- Covers the rear of two ankle drives in a walking robot's shin, with the cables between them, and shows each drive's state by a lamp.
- Datum: knee axis; x forward, z up, y = 0 in the middle of the shin.
- Both drives are 82 mm in diameter, axes along y at x = −19, z = −131 and −216. On the left leg the upper one reaches y = −65.5 and the lower one y = 65.5; on the right leg it is the other way round.
- The shin has 44 mm radius eyes round the drives, and is 30 mm thick above and below them.
- M3 threads face backward at x = −63, y = 0, z = −160.5 and −186.5.
- In a full squat the thigh comes within 47.5 mm of the upper drive's axis.
- Lamps: 4 mm shank, 9 mm lens, to be seen from behind.
- Two per robot, 40 a year.

The drives swap sides from leg to leg, so I make the cover symmetrical about y = 0 and wide enough for either. It is 140 mm wide outside and 136 inside, where the drives need 131. One design then fits both legs.

In side view it follows the two drives at 46.5 mm radius. That leaves 0.5 mm inside to the shin's eyes and 1 mm outside to the thigh in a squat. It ends at x = −29, ahead of which the drives stay open, and goes on from behind with two M3 screws.

Notches 31 mm wide pass the shin above and below. Two small bosses at y = ±48 seat the lamps facing backward. PA12 printing suits the bosses and rounded ends at 40 a year; the wall is 2 mm.

CAD program (FreeCAD, mm):

```python
"""Calf cover."""

import FreeCAD as App
import Part
from FreeCAD import Vector

X, Y = Vector(1, 0, 0), Vector(0, 1, 0)
CLEAR = {2: 2.4, 2.5: 2.9, 3: 3.4, 4: 4.5, 5: 5.5, 6: 6.6, 8: 9}
WALL = 2  # printed covers
LIGHT_D = 4
CALF_X = -19
CALF_Z = (-131, -216)
CALF_R = 44
CALF_WAY = (CALF_X - 31, sum(CALF_Z) / 2)
SHIN_HALF = 15
SEAM = 0.4
FAR = 700


def post(places, diameter, z0, z1):
    """A cylinder from z0 to z1 at each place, measured outwards along -X."""
    return [Part.makeCylinder(diameter / 2, z1 - z0, p - X * z0, -X) for p in places]


COVER_GRIP = 2  # under the head of a cover screw


def hollow(skin, room, seats, boss=11, reach=60):
    """A cover: its skin less its room, with a counterbored boss down to each screw seat."""
    core = room.cut(post(seats, boss, 0, reach))
    cover = skin.cut(core)
    cover = cover.cut(post(seats, CLEAR[3], -2, COVER_GRIP))
    return cover.cut(post(seats, 7, COVER_GRIP, reach + 20))


def light_seats(cover, places):
    cover = cover.fuse(post(places, 11, -2, 0)).removeSplitter()
    return cover.cut(post(places, LIGHT_D + 0.1, -8, 0))


def rounded_slab(x, z, r, y0, y1, edge, wall=0):
    """A slab round two circles of radius r, one above the other, with both ends rounded."""
    r, y0, y1 = r - wall, y0 + wall, y1 - wall
    top, bottom = z
    a, b = Vector(x - r, y0, top), Vector(x - r, y0, bottom)
    c, d = Vector(x + r, y0, bottom), Vector(x + r, y0, top)
    wire = Part.Wire([
        Part.LineSegment(a, b).toShape(),
        Part.Arc(b, Vector(x, y0, bottom - r), c).toShape(),
        Part.LineSegment(c, d).toShape(),
        Part.Arc(d, Vector(x, y0, top + r), a).toShape(),
    ])
    block = Part.Face(wire).extrude(Y * (y1 - y0))
    ends = [e for e in block.Edges if min(abs(e.CenterOfMass.y - y) for y in (y0, y1)) < 1e-3]
    return block.makeFillet(edge - wall, ends)


CALF_SEATS = [Vector(CALF_X - CALF_R, 0, CALF_WAY[1] + rise) for rise in (-13, 13)]
CALF_LIGHTS = [Vector(CALF_X - CALF_R - 3.5, y, CALF_Z[1] + 2) for y in (-48, 48)]

skin, room = [rounded_slab(CALF_X, CALF_Z, CALF_R + 0.5 + WALL, -70, 70, 10, wall) for wall in (0, WALL)]
cover = hollow(skin, room, CALF_SEATS)

seam = CALF_X - 10 - SEAM / 2
cover = cover.common(Part.makeBox(seam + FAR, 2 * FAR, 2 * FAR, Vector(-FAR, -FAR, -FAR)))
for z0, z1 in ((-FAR, CALF_Z[1] - 14), (CALF_Z[0] + 40, 0)):
    cover = cover.cut(Part.makeBox(2 * FAR, 2 * SHIN_HALF + 1, z1 - z0, Vector(-FAR, -SHIN_HALF - 0.5, z0)))
cover = light_seats(cover, CALF_LIGHTS)

result = cover.removeSplitter()
Part.show(result)
```
